Between the two stages of a planetary gearbox, this part collects torque from three planets and passes up to 8.3 N·m to a sun gear on its axis. The planets are 19.7 mm over their tips and 7 mm wide, have a 0.3 mm washer at each end and need 0.1 mm of play. They run on 4 × 13.8 mm pins, 12 mm from the axis at 0°, 120° and 240°. A separate 3.2 mm disc takes 2.6 mm of each pin's rear end, and has countersunk M3 holes 15.4 mm from the axis, midway between the pins. The sun ends in a 27-tooth spline, 10.82 mm over its tips and 3.7 mm long, entering from the front; a 1 mm relief at its shoulder and a 0.3 mm end chamfer leave 2.4 mm at full depth. A bronze washer, 13 to 18 mm across, rubs on the front face. Ring gear tips lie on 42.2 mm, and the length up to the disc is limited to 12 mm. The shop makes 10,000 a year.

A plate with three posts, cut from one turned blank, keeps pin seats and posts in one piece. The material is 42CrMo4 bar at about 30 HRC, so nothing is hardened after machining and nothing warps.

- **Sizes:** 39 mm across with a 4 mm plate. The posts are 7.7 mm high: 7 for the planet, 0.6 for two washers, 0.1 for play.
- **Slots:** three, 20.6 mm wide, clear the planets by about 0.5 mm a side. What remains are the posts, with 1.5 mm of steel between each M3 thread and the slots.
- **Pin seats:** 3.99 mm for a light press, 3.5 mm deep, each ending on a ledge that shuts the pin in.
- **Spline:** broached through the plate to 10.8 mm, so the sun is pressed on its tips while the flanks carry torque. 8.3 N·m at about 5.2 mm radius gives some 55 MPa on the 27 flanks, counting 0.45 mm of depth and the 2.4 mm of full-depth length.

Broaching comes before the slots and seats. The seats are then reamed in one setting, so no later cut shifts them.

CAD program (build123d, mm):

```python
"""First carrier."""

from math import acos, cos, degrees, pi, radians, sin, tan
from build123d import *

frame = 57
edge_break = 0.3
light_press = 0.01
tap_drill = {2.5: 2.05, 3: 2.5, 4: 3.3, 5: 4.2}
drill_point = 140
collar_h = 0.4
module, pressure_angle, planets = 0.4, 20, 3
sun1_z = 12
planet1_z = 48
sun2_z = 27
shift2 = -0.07
thinning = 0.015
planet1_w = 7
pin1_d = 4
planet2_w = 13
washer_t = 0.3
end_play = 0.05
spline2_d = 10.8
spline2_bore = 9.9
carrier_t = 4
carrier1_d, slot1_w, post1_r, post1_spread = 39, 20.6, 15.4, (0,)  # one screw a post
post2_r = 16.3
post2_spread = (-13, 13)
pin_seat_l, pin_ledge, pin_edge = 3.5, 0.3, 0.2  # each seat ends on a ledge, which shuts the pin in
cheek_screw = 3
post_thread_l, post_drill_l = 6, 7.5
orbit1 = module * (sun1_z + planet1_z) / 2
planet_angles = [360 * k / planets for k in range(planets)]
post1_h, post2_h = (w + 2 * (washer_t + end_play) for w in (planet1_w, planet2_w))


def polar(r, angle):
    return r * cos(radians(angle)), r * sin(radians(angle))


post1_screws, post2_screws = ([polar(r, a + 180 / planets + s) for a in planet_angles for s in spread] for r, spread in ((post1_r, post1_spread), (post2_r, post2_spread)))


def chamfered(corners):
    """Corners (diameter, z) or (diameter, z, chamfer) of a closed half section, with the chamfers cut in."""
    out = []
    for before, corner, after in zip(corners[-1:] + corners[:-1], corners, corners[1:] + corners[:1]):
        here = Vector(corner[0] / 2, corner[1])
        if len(corner) == 2:
            out.append(corner)
            continue
        for other in (before, after):
            p = here + (Vector(other[0] / 2, other[1]) - here).normalized() * corner[2]
            out.append((2 * p.X, p.Y))
    return out


def half_section(*corners):
    with BuildSketch(Plane.XZ) as section:
        Polygon(*[(d / 2, z) for d, z in chamfered(list(corners))], align=None)
    return section.sketch


def point_depth(d):
    return d / 2 / tan(radians(drill_point / 2))


def blind_hole(d, depth, drill_d, drill_depth, mouth=edge_break):
    """A chamfered hole, tapped or reamed, that runs from z = 0 toward +z and ends in the drill's point."""
    with BuildPart() as hole:
        revolve(half_section((0, 0), (d + 2 * mouth, 0), (d, mouth), (d, depth), (drill_d, depth), (drill_d, drill_depth), (0, drill_depth + point_depth(drill_d))), Axis.Z)
    return hole.part


def gear_circles(teeth, shift=0.0, internal=False):
    """Inner and outer radius of the teeth."""
    pitch = module * (teeth / 2 + shift)
    return (pitch - module, pitch + 1.25 * module) if internal else (pitch - 1.25 * module, pitch + module)


def half_angle(teeth, shift, internal, r):
    """Half the angle that an involute tooth, or a ring gear's gap, spans at radius r."""
    alpha, pitch = radians(pressure_angle), module * teeth / 2
    thickness = module * (pi / 2 + 2 * shift * tan(alpha)) + (thinning if internal else -thinning)
    roll = acos(min(1, pitch * cos(alpha) / r))
    return degrees(thickness / (2 * pitch) + tan(alpha) - alpha - tan(roll) + roll)


def flank(teeth, shift, internal, count=5):
    """(radius, half angle) along a flank, over the depth at which the teeth work."""
    middle = module * (teeth / 2 + shift)
    start = max(middle - module, module * teeth / 2 * cos(radians(pressure_angle)))
    radii = [start + (middle + module - start) * (k / (count - 1)) ** 1.5 for k in range(count)]
    return [(r, half_angle(teeth, shift, internal, r)) for r in radii]


def gear_outline(teeth, shift=0.0, internal=False, plane=Plane.XY):
    """An involute gear with round roots and a tooth on +x; internal: the opening of a ring gear, with a gap on +x."""
    inner, outer = gear_circles(teeth, shift, internal)
    side, step, low = flank(teeth, shift, internal), 360 / teeth, module * (teeth / 2 + shift - 1)
    foot, (high, head), edges = side[0][1], side[-1], []
    for a in (k * step for k in range(teeth)):
        for way in (-1, 1):
            edges.append(Edge.make_spline([Vector(polar(r, a + way * t)) for r, t in side]))
            if side[0][0] > low + 1e-6:
                edges.append(Edge.make_line(polar(low, a + way * foot), polar(side[0][0], a + way * foot)))
        edges.append(Edge.make_three_point_arc(polar(high, a - head), polar(outer, a), polar(high, a + head)))
        edges.append(Edge.make_three_point_arc(polar(low, a + foot), polar(inner, a + step / 2), polar(low, a + step - foot)))
    return plane * Face(Wire(edges))


def spline_hole():
    """What the broach cuts: the second sun's own outline, out to the major diameter."""
    with BuildSketch() as outline:
        add(gear_outline(sun2_z, shift2), rotation=180 / sun2_z)
        Circle(spline2_d / 2, mode=Mode.INTERSECT)
    return outline.sketch


def pin_seat(d, depth):
    """Drilled through and reamed to a ledge; it runs from z = 0 toward +z."""
    seat_d, drill_d, through = d - light_press, d - 2 * pin_ledge, carrier_t + collar_h
    with BuildPart() as hole:
        revolve(half_section((0, 0), (seat_d + 2 * pin_edge, 0), (seat_d, pin_edge), (seat_d, depth), (drill_d, depth), (drill_d, through), (0, through)), Axis.Z)
    return hole.part


def carrier(section, face, post_h, slot_w, orbit, pin_d, screws):
    """A turned blank with three slots for the planets, which leave the plate and its posts."""
    tapped = blind_hole(cheek_screw, post_thread_l, tap_drill[cheek_screw], post_drill_l)
    seat = pin_seat(pin_d, pin_seat_l)
    with BuildPart() as cage:
        revolve(half_section(*section), Axis.Z)
        with BuildSketch(Plane.XY.offset(face)):
            with PolarLocations(frame / 4, planets):
                Rectangle(frame / 2, slot_w)
        extrude(amount=post_h, mode=Mode.SUBTRACT)
        for hole, z, points in ((seat, face, [polar(orbit, a) for a in planet_angles]), (tapped, face + post_h, screws)):
            with Locations([Location((*p, z), (180, 0, 0)) for p in points]):
                add(hole, mode=Mode.SUBTRACT)
    return cage.part


def carrier1_section():
    top = carrier_t + post1_h
    return [(spline2_bore, 0, edge_break), (carrier1_d, 0, edge_break), (carrier1_d, top, edge_break), (spline2_bore, top)]


with BuildPart() as cage:
    add(carrier(carrier1_section(), carrier_t, post1_h, slot1_w, orbit1, pin1_d, post1_screws))
    extrude(spline_hole(), carrier_t, dir=(0, 0, 1), mode=Mode.SUBTRACT)

result = cage.part
```
